- 800 a year, for the base of a hydraulic jack that pallet trucks pick up.
- It ties the floor of a bent sheet ledge to the base's side wall, so that the floor cannot swing away when a fork lifts under it.
- Datum: x out from the wall's face, z up from the top of the ledge's floor.
- Floor: 3 mm mild steel sheet.
- Wall: 25 mm thick, with a 9 mm hole on z = 10. An M8 × 40 cap screw comes through it from inside.
- Load on each: 0.75 kN upward and 0.5 kN away from the wall.
- Room inside the ledge: 45 mm out from the wall and 40 mm up from the floor.
- Outdoors, in rain and grit.

The screw's axis lies 10 mm above the floor, so a 20 mm square bar welded onto the floor has its thread in the middle, with 6 mm of metal around it. The bar is sawn to 25 mm. An M8 × 40 screw leaves 15 mm past the 25 mm wall, nearly two diameters of thread, and cannot bottom.

The hole is tapped right through, which is simpler than a blind one. It is tapped in a jig after welding, so that welding heat does not pull the thread out of line with the hole in the wall.

S235 suits the sheet it is welded to and needs no preheating. The loads are small for an M8 screw: 0.5 kN on 36 mm² is 14 MPa. Size is therefore set by the screw's position and by room for a weld, not by strength.

The part in CadQuery (millimetres):

```python
"""Skirt lug. Welded to the skirt's floor, and screwed to the wall from inside. x = 0 is the wall, z = 0 the screw's axis, 10 above the floor."""

import cadquery as cq

LUG_W = 20
LUG_L = 25
LUG_HOLE = 8  # tap M8 x 1.25, through

lug = (
    cq.Workplane("YZ")
    .rect(LUG_W, LUG_W)
    .extrude(LUG_L)
    .faces(">X")
    .workplane()
    .hole(LUG_HOLE)
)

result = lug
```
